The AGV's laser scanner looks out through a slot that runs round the front of its steel cover. The cover's 1.5 mm skin is cut away above the slot's lower edge, which leaves that edge limp. Design a sill to stiffen it from inside and to carry two thin floor sheets under the slot.

Origin: the vehicle's axis at floor level. The lower edge is at 188, and nothing may rise above it into the scan. The skin's inner face is 310.5 to each side, turns R98.5 at the corners and closes with an R898.5 arc whose nose is 405.5 ahead. A 4 mm straight joins each corner to that arc. The slot ends 178 ahead of the axis on both flanks.

The scanner's hood, 62 mm across, stands upright 363 ahead on the centre line and passes the sill's level. One per vehicle, 300 a year, in dry halls.

A thin skin bends easily inward and outward, so the sill is a flat shelf set square to it. It is 20 mm wide and 1.5 mm thick, in DC01 like the skin, and is welded along the inside.

The whole curve lies in one level plane, so the laser cuts the sill to its final shape and nothing is bent. That also makes it a gauge, because the rolled cover is pulled to the sill's outline as it is welded.

The sill's top is flush with the slot's lower edge at 188 and stays out of the scan. It runs 15 mm past the slot at both ends, so the stiffening doesn't stop where the cut does. The floor sheets are bonded to its underside.

A notch cut to a 66 mm circle, open to the rear, leaves 2 mm round the scanner's hood. About 9.5 mm of sill remains in front of it. The sill is coated with the cover.

The part in CadQuery (millimetres):

```python
"""Slot sill. Ahead is -x; z = 0 is the sill's underside, 186.5 above the floor."""

from math import asin, atan2, cos, hypot, pi, sin
import cadquery as cq

BODY_L, BODY_W, END_R, CORNER_R = 814, 624, 900, 100
ROLL_FLAT = 4  # straight between the end's arc and the corner's
SKIN_T = 1.5
SILL_W = 20
LINER_END = (-173, 308)
LIDAR_X = -363
LIDAR_HOLE_D = 66
END_ANGLE = asin((BODY_W / 2 - CORNER_R) / hypot(END_R - CORNER_R, ROLL_FLAT)) - atan2(ROLL_FLAT, END_R - CORNER_R)
SIDE_HALF = BODY_L / 2 - END_R * (1 - cos(END_ANGLE)) - ROLL_FLAT * sin(END_ANGLE) - CORNER_R * cos(END_ANGLE)


def within_skin(inset, x):
    """The outline of the body ahead of x, inset from the skin's outside."""
    side, end_r, corner_r = BODY_W / 2 - inset, END_R - inset, CORNER_R - inset

    def on_corner(angle):
        return -SIDE_HALF - corner_r * cos(angle), BODY_W / 2 - CORNER_R + corner_r * sin(angle)

    mid_x, mid_y = on_corner((END_ANGLE + pi / 2) / 2)
    corner_x, corner_y = on_corner(END_ANGLE)
    end_x, end_y = END_R - BODY_L / 2 - end_r * cos(END_ANGLE), end_r * sin(END_ANGLE)
    return (
        cq.Workplane("XY")
        .moveTo(x, side)
        .lineTo(-SIDE_HALF, side)
        .threePointArc((mid_x, mid_y), (corner_x, corner_y))
        .lineTo(end_x, end_y)
        .threePointArc((inset - BODY_L / 2, 0), (end_x, -end_y))
        .lineTo(corner_x, -corner_y)
        .threePointArc((mid_x, -mid_y), (-SIDE_HALF, -side))
        .lineTo(x, -side)
        .close()
    )


sill = (
    within_skin(SKIN_T, LINER_END[0] + 10)
    .extrude(SKIN_T)
    .cut(within_skin(SKIN_T + SILL_W, LINER_END[0] + 10).extrude(SKIN_T))
    .cut(cq.Workplane("XY").center(LIDAR_X, 0).circle(LIDAR_HOLE_D / 2).extrude(SKIN_T))
)

result = sill
```
